Inner half of a drone arm's folding joint. Datum: the arm's axis at the fold; x outward, z up, mm.

- Inner tube: 34.9 across, in this piece from x −63 to −17, with 3.1 holes on four sides at −54 and −27.
- Pivot: vertical, at (0, −27). Its bush is 8 across with a 10 head at the top. The outer half's lug has radius 8.5, spans z ±16.5 and runs on a 0.5 washer below.
- The arm swings 130° clockwise, seen from above, and must stop there.
- Open, the outer half fills the −y side of a tube from x 0 to 30. A locking sleeve closes over both halves on a 1:10 cone, 46.4 across at x 10.
- A 16 wide plug passes along the axis.
- A stowage clip, 24 high, takes an M3 screw at (0, 28.5).

Lift is 150 N at x 400; the pivot must bear it even with the sleeve loose. Farm chemicals. 12,000 yearly.

With the sleeve loose, 150 N × 400 mm = 60 N m falls on the pivot. I place the fork's eyes at z 17 to 22, above and below the lug. Their middles are 39 mm apart, so each takes about 1.5 kN, or some 40 MPa of bearing pressure.

The shape joins a socket, a half tube and a fork, and 12,000 a year justify a die, so I cast it in A380. Socket, pivot and rivet holes are then cut in one jig, which ties the pivot's position to the tube.

The half tube runs on the +y side to x 30 and carries its half of the cone. The lower eye's inner face is square to the pivot so that the washer bears flat; the upper face takes the casting's draft. Three slots core out the fork's heel, whose worst corner I estimate at 146 MPa against a yield of 160. A slanted face beside it stops the lug at 130°. Two ears hold the clip.

The part in CadQuery (millimetres):

```python
"""Hinge root."""

from math import cos, radians, sin, tan
import cadquery as cq

DRAFT = 1
RIB_DRAFT = 0.6
DIE_DRAFT = 2
M3_CLEAR = 3.4
TUBE_D, TUBE_WALL = 35, 2
TUBE_BORE = TUBE_D - 2 * TUBE_WALL
ROOT_TUBE_END = -17
HINGE_D, HINGE_START, HINGE_FLANGE = 42, -63, -14
HINGE_RIVETS = (-54, -27)
HINGE_SEAT = 20.6
RIVET_HOLE = 3.1
PIVOT_Y = -27
FORK_R, FORK_GAP, FORK_TOP, FORK_HEEL = 9, 17, 22, -22
HEEL_SLOTS, HEEL_SLOT = (-11, 0, 11), 5
LUG_R = 8.5
LUG_PLAY = 0.3
LUG_ROOT = -13
BUSH_D = 8
BUSH_HEAD_D = 10
CLIP_EAR = (-6, 6, 33, 16)  # from x, to x, out to y, half height
FOLD_ANGLE = 130
LAP_L, LAP_D, LAP_BORE, CONE_START, SCARF = 30, (46.4, 44.4), 37, 10, 2
PIVOT_SEAT = FORK_TOP + 0.5  # the bolt bears on the bush's head and draws the lug onto the lower eye, so that it bends neither eye


def slope(angle):
    return tan(radians(angle))


def polar(r, angle):
    return r * cos(radians(angle)), r * sin(radians(angle))


def turned(points):
    """Revolves (station, radius) points about X."""
    return cq.Workplane("XZ").polyline(points).close().revolve(360, (0, 0, 0), (1, 0, 0))


def layer(z0, z1, draft):
    """All between two heights at the pivot, thinning by the draft toward -y."""
    points = [(y, z0 - (y - PIVOT_Y) * slope(draft)) for y in (0, -45)]
    points += [(y, z1 + (y - PIVOT_Y) * slope(draft)) for y in (-45, 0)]
    return cq.Workplane("YZ").polyline(points).close().extrude(60, both=True)


def braked_layer(half, draft, play=0):
    """A layer whose lower face is square to the pivot for the fold's brake; the upper face takes the draft of both, and the play."""
    points = [(0, -half), (-45, -half)]
    points += [(y, half + play + (y - PIVOT_Y) * slope(2 * draft)) for y in (-45, 0)]
    return cq.Workplane("YZ").polyline(points).close().extrude(60, both=True)


# the fork's heel is cored into leaves
fork = (
    cq.Workplane("XY")
    .moveTo(FORK_HEEL, 0)
    .lineTo(FORK_HEEL + 3, PIVOT_Y - 3)
    .lineTo(FORK_HEEL + 7, PIVOT_Y - FORK_R)
    .lineTo(0, PIVOT_Y - FORK_R)
    .threePointArc((FORK_R, PIVOT_Y), (0, PIVOT_Y + FORK_R))
    .lineTo(0, 0)
    .close()
    .extrude(30, both=True)
    .intersect(braked_layer(FORK_TOP, RIB_DRAFT))
)
for z in HEEL_SLOTS:
    fork = fork.cut(layer(z - HEEL_SLOT / 2, z + HEEL_SLOT / 2, -DIE_DRAFT))

stop_normal, stop_run = cq.Vector(*polar(1, 270 - FOLD_ANGLE)), cq.Vector(*polar(1, -FOLD_ANGLE))
heel = cq.Vector(0, PIVOT_Y) + stop_normal * LUG_R
back = -LUG_R - LUG_PLAY
stop_face = [heel + stop_run * s for s in ((back + 0.1 - heel.x) / stop_run.x, 28)]
gap = (
    cq.Workplane("XY")
    .polyline([(20, LUG_ROOT), (back + 0.25, LUG_ROOT), *[(p.x, p.y) for p in stop_face], (20, stop_face[1].y)])
    .close()
    .extrude(30, both=True)
    .intersect(braked_layer(FORK_GAP, -RIB_DRAFT, LUG_PLAY))
)

root = turned([
    (HINGE_START, 0), (HINGE_START, HINGE_D / 2 - 1), (HINGE_START + 1.5, HINGE_D / 2),
    (HINGE_FLANGE - 2, HINGE_D / 2), (HINGE_FLANGE, LAP_D[0] / 2),
    (CONE_START, LAP_D[0] / 2), (LAP_L, LAP_D[1] / 2), (LAP_L, 0),
])

# One side of the lap that the two hinge halves share
end = LAP_L + 1
scarf = (
    cq.Workplane("XY")
    .polyline([(0, 0), (end, end * slope(SCARF)), (end - 0.5, -30), (0, -30)])
    .close()
    .extrude(30, both=True)
)
root = root.cut(scarf).union(fork)

# ears for a stowage clip
x0, x1, reach, high = CLIP_EAR
ears = (
    cq.Workplane("ZX", origin=(0, 10, 0))
    .pushPoints([(way * (high - 1.8), (x0 + x1) / 2) for way in (1, -1)])
    .rect(3.6, x1 - x0)
    .extrude(reach - 10, taper=2 * RIB_DRAFT)
)
bosses = (
    cq.Workplane("XZ", origin=(sum(HINGE_RIVETS) / 2, 0, 0))
    .polyline([(0, -22.4), (1, -22.4), (6.2, -22.1), (7, -19.5), (7, 19.5), (6.2, 22.1), (1, 22.4), (0, 22.4)])
    .close()
    .revolve(360, (0, 0, 0), (0, 1, 0))
)
root = root.union(ears).union(bosses).cut(gap)

tube_seat = turned([
    (HINGE_START, 0), (HINGE_START, TUBE_D / 2 + 0.6), (HINGE_START + 0.6, TUBE_D / 2),
    (ROOT_TUBE_END, TUBE_D / 2), (ROOT_TUBE_END + TUBE_D / 2 * slope(31), 0),  # ends in the drill's point
])
lap_bore = turned([
    (ROOT_TUBE_END, 0), (ROOT_TUBE_END, TUBE_BORE / 2 + 1),
    (HINGE_FLANGE, TUBE_BORE / 2 + 1 - (HINGE_FLANGE - ROOT_TUBE_END) * slope(DRAFT)),
    (HINGE_FLANGE, LAP_BORE / 2), (LAP_L, LAP_BORE / 2 + (LAP_L - HINGE_FLANGE) * slope(RIB_DRAFT)), (LAP_L, 0),
])
root = root.cut(tube_seat).cut(lap_bore)

# rivet holes and their flat seats, round the tube
for x in HINGE_RIVETS:
    wide = 3.2 + slope(30)
    seat = (
        cq.Workplane("XZ")
        .polyline([(x - 3.2, HINGE_SEAT), (x + 3.2, HINGE_SEAT), (x + wide, HINGE_SEAT + 1), (x - wide, HINGE_SEAT + 1)])
        .close()
        .extrude(5, both=True)
    )
    rivet = cq.Workplane("XY", origin=(x, 0, HINGE_SEAT - 6)).circle(RIVET_HOLE / 2).extrude(6.5)
    seat = seat.union(rivet)
    for angle in (0, 90, 180, 270):
        root = root.cut(seat.rotate((0, 0, 0), (1, 0, 0), angle))

# the pivot's bush, with a countersink for its head
bush = (
    cq.Workplane("XZ", origin=(0, PIVOT_Y, 0))
    .polyline([
        (0, PIVOT_SEAT), (BUSH_HEAD_D / 2 + 0.8, PIVOT_SEAT), (BUSH_HEAD_D / 2, PIVOT_SEAT - 0.8),
        (BUSH_HEAD_D / 2, FORK_GAP - 2), (BUSH_D / 2, FORK_GAP - 2),
        (BUSH_D / 2, -PIVOT_SEAT - 2), (0, -PIVOT_SEAT - 2),
    ])
    .close()
    .revolve(360, (0, 0, 0), (0, 1, 0))
)
clip_hole = (
    cq.Workplane("XY", origin=((x0 + x1) / 2, reach - 4.5, 0))
    .circle(M3_CLEAR / 2)
    .extrude(high + 2, both=True)
)

result = root.cut(bush).cut(clip_hole)
```
